- Closes a chiller's bath and carries everything that hangs in it or stands on it.
- Datum, mm: tank's centre; y rearward.
- Tank rim: 182 x 256. Four posts at x ±82, y ±119 stop the cover 2 above it, on a foam gasket; M4 screws.
- Pump motor's mount at y 30: 28 spigot, M3 screws on a 31 square.
- Three pump columns, M4: x ±30, y 0; x 0, y 68.
- Two stainless pump pipes, 12 diameter, x ±18, y 66, joined tight to the cover.
- Filling funnel: 40 thread, y -40.
- Level sensor and temperature probe: M10, x ±27, y -88.
- Room: a wall at y 135.5, less 4 of foam round the cover's edge; hood 218 wide inside.
- Load: pump and motor, about 1 kg, and the funnel while a jug is emptied.
- Wet below, down to -15 °C; drips above.
- 2,000 a year.

Pump, sensors and funnel are placed by this plate, so I want all its holes cut in one setting. Laser cutting does that, and the brake then folds the edges. Stainless steel 304, 1.5 mm thick, stands the wet underside and lets the two pump pipes be welded in.

The plate is 187 x 261 mm. Its four edges fold down to 9 mm overall, which stiffens it under the pump and funnel. Inside, the rim measures 184 x 258 mm, 1 mm clear of the tank's rim all round. It ends below the tank's rim, so water running off the top drips past the gasket joint.

The motor's mount is centred by a 28.2 mm hole, 0.1 mm clear of its spigot on each side. Its four screw holes are 3.4 mm. Posts and columns get 4.5 mm holes for M4 screws, whose play takes up small errors between tank and pump.

The pipe holes are 12.2 mm, close enough to weld. The funnel's is 40.4 mm and the two for the sensors are 10.3 mm.

The part in OpenSCAD (millimetres):

```openscad
// Tank cover. The tank's centre is at x = 0, y = 190; z = 0 is the plate's top face.

$fn = 96;

SHEET = 1.5;
CLEAR = 4.5;
OUTLET_X = -18;
TANK_Y = 190;
FLANGE = [182, 256, 8];
COVER_RIM = 9;
POSTS = [for (x = [-82, 82], y = [-119, 119]) [x, y]];  // from the tank's middle
COVER = [for (i = [0, 1]) FLANGE[i] + 2 * (1 + SHEET)];
FUNNEL_Y = 150;
FUNNEL_THREAD = 40;
LEVEL_AT = [-27, 102];
PROBE_AT = [27, 102];
PUMP_Y = 220;
COLUMNS = [[-30, -30], [30, -30], [0, 38]];
PIPE_Y = 36;
PIPE_D = 12;
MOTOR_PITCH = 31;
SPIGOT_D = 28;
MOTOR_SCREWS = [for (a = [-1, 1], b = [-1, 1]) [a * MOTOR_PITCH / 2, PUMP_Y + b * MOTOR_PITCH / 2]];
eps = 0.01;

// An upright outline from bottom to top, with its two upper corners rounded.
module arch(half, bottom, top, r) {
    hull() {
        for (x = [r - half, half - r])
            translate([x, top - r]) circle(r);
        translate([-half, bottom]) square([2 * half, top - r - bottom]);
    }
}

// Sheet with two edges folded down at right angles, with outside radii of 2 t.
module folded(half, rim, length, t = SHEET) {
    linear_extrude(length, center = true)
        difference() {
            arch(half, -rim, 0, 2 * t);
            arch(half - t, -rim - eps, -t, t);
        }
}

// Holes from the top face down.
module pierce(points, d, depth = SHEET) {
    for (p = points)
        translate([p[0], p[1], -depth - eps])
            cylinder(d = d, h = depth + 2 * eps);
}

// A plate of these half sizes, with its four edges folded down.
module rimmed(x, y, rim, t) {
    rotate([90, 0, 0]) folded(x, rim, 2 * (y - 2 * t), t);
    rotate([90, 0, 90]) folded(y, rim, 2 * (x - 2 * t), t);
}

difference() {
    translate([0, TANK_Y, 0])
        rimmed(COVER[0] / 2, COVER[1] / 2, COVER_RIM, SHEET);
    pierce([for (p = POSTS) [p[0], TANK_Y + p[1]]], CLEAR);
    pierce([for (p = COLUMNS) [p[0], PUMP_Y + p[1]]], CLEAR);
    pierce([[0, FUNNEL_Y]], FUNNEL_THREAD + 0.4);
    pierce([LEVEL_AT, PROBE_AT], 10.3);
    pierce([for (x = [-OUTLET_X, OUTLET_X]) [x, PUMP_Y + PIPE_Y]], PIPE_D + 0.2);
    pierce([[0, PUMP_Y]], SPIGOT_D + 0.2);
    pierce(MOTOR_SCREWS, 3.4);
}
```
